A spray lance's boom, a level 20 mm tube, is held under a drone at two places 112 mm apart, and this part closes each place from below. Above the boom stands a hanger, 40 mm wide and 12 mm thick along the boom, whose underside is 0.5 mm above the boom's axis; it has two M4 threads, 13 mm deep, 15 mm either side of that axis. At the rear place a water valve with matching 4.5 mm holes must hang with its flat top 14 mm below the boom's axis. A 3 g landing presses the front one down with about 180 N, and the jet pushes the boom lengthwise with 50 N. The parts get wet. 400 a year.

Both places can share one part if its underside is flat and 14 mm below the boom's axis: at the rear the valve bears on it, at the front the screw heads do.

I mill it from 12 mm 6061 plate to the hanger's 40 mm width, with a half-round saddle for the 20 mm tube. Its upper face stops 0.5 mm below the axis. That leaves a 1 mm gap to the hanger, so the screws pinch the boom before the faces can meet. The two 4.5 mm holes, 30 mm apart, are drilled in a jig.

The holes leave walls of about 2.75 mm on either side, but the weakest place in bending is the 4 mm under the saddle. With 180 N in the middle of a 30 mm span it bends at 42 MPa. Tightening counts for more: 400 N in each screw adds up to 188 MPa, so the screws go in lightly, with thread lock. The cap is tumbled and anodised black.

The model, in build123d:

```python
"""Hanger cap."""

from collections import namedtuple
from build123d import *

PITCH = {3: 0.5, 4: 0.7, 5: 0.8, 6: 1.0, 8: 1.25}
CLEAR = {3: 3.4, 4: 4.5, 5: 5.5, 6: 6.6}
CLAMP_GAP = 1
SMALL_D = 20
HANGER_W = 40
HANGER_T = 12
HANGER_SCREW = 15
HANGER_CAP = 14
Bore = namedtuple("Bore", "at along d depth thread", defaults=[0])
Z = Vector(0, 0, 1)
ON = (Align.CENTER, Align.CENTER, Align.MIN)
HANGER_CAP_HOLES = [Bore((x, 0, -HANGER_CAP), Z, CLEAR[4], HANGER_CAP) for x in (HANGER_SCREW, -HANGER_SCREW)]


def drill(*bores):
    """Cuts holes in the part being built; a blind thread ends in its core hole."""
    for bore in bores:
        with Locations(Plane(bore.at, z_dir=bore.along).location):
            Cylinder(bore.d / 2, bore.thread or bore.depth, align=ON, mode=Mode.SUBTRACT)
            if 0 < bore.thread < bore.depth:
                Cylinder((bore.d - PITCH[bore.d]) / 2, bore.depth, align=ON, mode=Mode.SUBTRACT)


with BuildPart() as part:
    with BuildSketch(Plane.XZ):
        with Locations((0, -CLAMP_GAP / 2)):
            Rectangle(HANGER_W, HANGER_CAP - CLAMP_GAP / 2, align=(Align.CENTER, Align.MAX))
        Circle(SMALL_D / 2, mode=Mode.SUBTRACT)
    extrude(amount=HANGER_T / 2, both=True)
    drill(*HANGER_CAP_HOLES)

result = part.part
```
